- Lowest wheel of a pipette's counter: one turn is 1 µL, to be read to 0.05 µL. 30,000 a year.
- Heights are from its seat, in mm. It turns on a spigot 11 across and 1.5 high, and in a 10.5 hole from 22.75 up.
- The volume screw drives it while sliding through: 8.5 shank, keyway 2 wide, floor 3.6 from the axis. The shank's lower end climbs from 1.5 to 18.5; below it is thread without keyway.
- Two number wheels, bore 10.8, run around it from 7.5 to 22.5.
- A nylon pinion, 8 teeth, module 0.7, stands 9.8 behind the axis. Four alternate teeth start at 5.2, all eight at 6.55. Each turn moves it two teeth; between, it stays locked.
- At reading 0: figure in front (0°), keyway 90°, pinion 180°, carry centred at 198°.
- In front, a pointer stands 8.05 from the axis.
- Dry running.

This wheel has to follow a screw that also climbs 17 mm, and carry once a turn. I mould it in acetal, which runs dry against the nylon pinion.

- **Key:** 1.9 mm wide, inside the top of a long hub, from 19.5 mm up. The screw's thread never climbs that far. Its 0.1 mm of play, about 4 mm from the axis, is 1.4° or 0.004 µL.
- **Hub:** 24.3 mm high, 10.6 mm across tapering to about 10.3 mm. It carries the number wheels and reaches into the upper hole. The wall is nearly 0.8 mm.
- **Drum:** 15.4 mm across. Fifty notches round its lower edge stand 0.97 mm apart, 0.02 µL each, with every fifth longer. They are open below, so they draw straight from the mould.
- **Carry:** two teeth above the drum turn the pinion a quarter turn. Beside them a disc, 14.9 mm across with an 18° gap, runs between the pinion's alternate teeth and locks it for the rest of the turn.

The model, in FreeCAD:

```python
"""Drive wheel. Runs on the spigot at its foot and in the hole round its top. Its long hub carries the number wheels, and has the key at its top."""

import math
import FreeCAD as App
import Part
from FreeCAD import Vector

SPIGOT_D = 11
SPIGOT_H = 1.5
SCREW_D = 8.5
KEY_W = 2
KEY_R = 3.6
MODULE = 0.7
WHEEL_TEETH = 20
WHEEL_TIP = 7.45
DRUM_R = 7.7
DRUM_Z = 1.3
DISC_LEVEL = 4.8
CARRY_LEVEL = 6.15
WHEEL_H = 7.5
WHEEL_BORE, HUB_L, KEY_Z, DRUM_FLAT = 10.8, 24.3, 19.5, 0.15
CARRIED = 180 + 360 / WHEEL_TEETH  # where the carry teeth stand when a wheel reads 0
ORIGIN, Z_AXIS = Vector(0, 0, 0), Vector(0, 0, 1)


def turned(*points):
    """The solid of revolution through (radius, z) points."""
    outline = [Vector(r, 0, z) for r, z in points]
    return Part.Face(Part.makePolygon(outline + outline[:1])).revolve(ORIGIN, Z_AXIS, 360)


def polar(r, degrees):
    return Vector(r * math.cos(math.radians(degrees)), r * math.sin(math.radians(degrees)), 0)


def tooth(teeth, tip, thick, flat):
    """One tooth along +x, in counter form: radial flanks and a rounded head."""
    pitch = MODULE * teeth / 2
    half, land, root = math.degrees(thick / 2 / pitch), math.degrees(flat / 2 / tip), pitch - 1.3 * MODULE
    foot, shoulder, crest = polar(root - 0.2, half), polar(pitch, half), polar(tip, land)
    # the head's arc leaves the flank tangentially
    tangent, chord = polar(1, half), crest - shoulder
    along = chord / chord.Length
    middle = shoulder + (tangent + along) * (chord.Length / 2 / (1 + tangent.dot(along)))
    foot2, shoulder2, middle2, crest2 = [Vector(p.x, -p.y, 0) for p in (foot, shoulder, middle, crest)]
    edges = [
        Part.LineSegment(foot, shoulder).toShape(),
        Part.Arc(shoulder, middle, crest).toShape(),
        Part.LineSegment(crest, crest2).toShape(),
        Part.Arc(crest2, middle2, shoulder2).toShape(),
        Part.LineSegment(shoulder2, foot2).toShape(),
        Part.LineSegment(foot2, foot).toShape(),
    ]
    return Part.Face(Part.Wire(edges))


def wheel_tooth():
    return tooth(WHEEL_TEETH, WHEEL_TIP, 0.92, 0.5)


def wheel_body(drum_z):
    """From below: drum for the digits, locking disc with its notch, two carry teeth about +x."""
    step, ring = 360 / WHEEL_TEETH, MODULE * (WHEEL_TEETH / 2 - 1.2)
    body = turned((0, 0), (ring, 0), (ring, DRUM_Z), (ring + 0.04, DISC_LEVEL), (ring, WHEEL_H), (0, WHEEL_H))
    body = body.fuse(Part.makeCylinder(DRUM_R, DISC_LEVEL - drum_z, Vector(0, 0, drum_z))).removeSplitter()

    # the disc's rim and the notch's sides all lean in by 0.8 degrees
    disc_h = CARRY_LEVEL - DISC_LEVEL
    lean = disc_h * math.tan(math.radians(0.8))
    level = Vector(0, 0, DISC_LEVEL)
    disc = Part.makeCone(WHEEL_TIP, WHEEL_TIP - lean, disc_h, level)
    notch = Part.Face(Part.makePolygon([level, level + polar(9, -step / 2), level + polar(9, step / 2), level]))
    disc = disc.cut(notch.extrude(Vector(-lean / math.sin(math.radians(step / 2)), 0, disc_h)))
    body = body.fuse(disc).removeSplitter()

    carry = wheel_tooth().extrude(Vector(0, 0, WHEEL_H - DISC_LEVEL - 0.1))
    carry.translate(level)
    teeth = [carry.rotated(ORIGIN, Z_AXIS, angle) for angle in (-step / 2, step / 2)]
    body = body.multiFuse(teeth).removeSplitter()

    # for the gate's stub, between two digits
    return body.cut(Part.makeBox(2, 20, WHEEL_H + 2, Vector(DRUM_R - DRUM_FLAT, -10, -1)))


hub, tip, bore, socket = WHEEL_BORE / 2 - 0.1, WHEEL_BORE / 2 - 0.27, SCREW_D / 2 + 0.1, SPIGOT_D / 2 + 0.08
wheel = wheel_body(0)
wheel = wheel.fuse(turned((0, WHEEL_H), (hub, WHEEL_H), (tip, HUB_L - 0.5), (tip - 0.25, HUB_L), (0, HUB_L))).removeSplitter()
wheel = wheel.cut(turned((0, 0), (socket, 0), (socket, SPIGOT_H + 0.3), (bore + 0.24, SPIGOT_H + 0.8), (bore, HUB_L), (0, HUB_L)))

ticks = []
for i in range(50):  # 0.02 µL a tick, under the digits
    length = DRUM_Z + 0.2 if i % 5 == 0 else DRUM_Z - 0.2
    tick = Part.makeBox(0.35, 0.35, length, Vector(-0.175, -0.175, 0))
    tick.rotate(ORIGIN, Z_AXIS, 45)
    tick.translate(Vector(DRUM_R, 0, 0))
    tick.rotate(ORIGIN, Z_AXIS, i * 360 / 50 - CARRIED)
    ticks.append(tick)
wheel = wheel.cut(ticks)

key_w = KEY_W - 0.1
key = Part.makeBox(key_w, 1.1, HUB_L - KEY_Z, Vector(-key_w / 2, KEY_R + 0.65 - 1.1 / 2, KEY_Z))
key.rotate(ORIGIN, Z_AXIS, -CARRIED)

result = wheel.fuse(key).removeSplitter()
Part.show(result)
```
